Job: set the spring of a hand pump's pressure relief valve once, at the works, and close its bore.

Depths are from the outer face of the bore.
- The bore is 14.4 mm wide to 10.7 mm deep, then threaded M14 × 1 to 22 mm.
- At the correct setting, 65 MPa, the spring's outer end lies 19 mm deep and pushes outwards with 224 N. The spring is 12 mm across. Each millimetre further in adds 12 MPa.
- No setting may reach 80 MPa.
- A stem inside the spring ends 1.2 mm below the spring's outer end and must never be clamped.
- A plastic cover fills the first 3.5 mm of the bore.
- Return oil, almost without pressure, must not leak out.
- Users should not be able to turn it with a screwdriver or by hand.
- 4,000 a year.

I make this as a sunk screw, turned from free-cutting steel and blackened, with a broached socket for a 5 mm hexagon key. It is 14 mm long, so at the correct setting its top is 5 mm deep, 1.5 mm clear of the cover.

The inner 7 mm carries the M14 × 1 thread. Above a relief groove, a 14.35 mm land closes the bore. Its 12 mm groove takes a 1.5 mm O-ring, squeezed to 1.2 mm, or 20%.

The land is also the safety stop. Its lower edge is 10 mm deep at the correct setting and meets the bore's step at 10.7 mm. That allows 0.7 mm of further travel, about 8 MPa, so the highest setting is about 73 MPa. The stem inside the spring still has 0.5 mm free. The stop is a narrow shoulder, under 0.2 mm wide, so the key must not be forced against it.

The part in CadQuery (millimetres):

```python
"""Relief adjuster. z = 0 is its inner end, on the spring, 19 mm deep at the correct setting; z points out of the bore."""

import math

import cadquery as cq

POINT = math.tan(math.radians(31))  # depth of a 118 degree drill point for each mm of radius
PLAY = 0.05  # of the land in its bore, on the diameter
THIN_DEPTH = 1.2
THIN_W = 2
ADJUSTER_BORE = 14.4
ADJUSTER_L = 14
ADJUSTER_THREAD_L = 7
KEY_AF = 5
KEY_DEPTH = 5
LAND_AT, LAND_R = ADJUSTER_THREAD_L + 2, (ADJUSTER_BORE - PLAY) / 2  # the adjuster's shoulder bottoms before it can clamp the stem inside the spring
ADJUSTER_FORM = [(6.3, 0), (7, 0.7), (7, ADJUSTER_THREAD_L), (LAND_R, LAND_AT - 1), (LAND_R, ADJUSTER_L - 0.5), (LAND_R - 0.5, ADJUSTER_L)]
GROOVES = [  # (root diameter, z from, z to) of thread relief and O-ring groove
    (12.6, ADJUSTER_THREAD_L, LAND_AT),
    (ADJUSTER_BORE - 2 * THIN_DEPTH, LAND_AT + 1.3, LAND_AT + 1.3 + THIN_W),
]
KEY_BORE = (KEY_AF, ADJUSTER_L - KEY_DEPTH - 1)  # diameter, floor

# sunk in its bore, where only a key reaches it
adjuster = (
    cq.Workplane("XZ")
    .polyline([(0, 0), *ADJUSTER_FORM, (0, ADJUSTER_L)])
    .close()
    .revolve(360, (0, 0, 0), (0, 1, 0))
)

for d, z0, z1 in GROOVES:
    ring = cq.Workplane("XY", origin=(0, 0, z0)).circle(30).circle(d / 2).extrude(z1 - z0)
    adjuster = adjuster.cut(ring)

# A hole with a drill point
d, floor = KEY_BORE
drill = (
    cq.Workplane("XZ")
    .polyline([(0, floor - d / 2 * POINT), (d / 2, floor), (d / 2, ADJUSTER_L + 1), (0, ADJUSTER_L + 1)])
    .close()
    .revolve(360, (0, 0, 0), (0, 1, 0))
)
adjuster = adjuster.cut(drill)

# for a 5 mm hexagon key, ISO 2936
key = (
    cq.Workplane("XY", origin=(0, 0, ADJUSTER_L))
    .polygon(6, (KEY_AF + 0.06) / math.cos(math.radians(30)))
    .extrude(-KEY_DEPTH)
)
adjuster = adjuster.cut(key)

result = adjuster
```
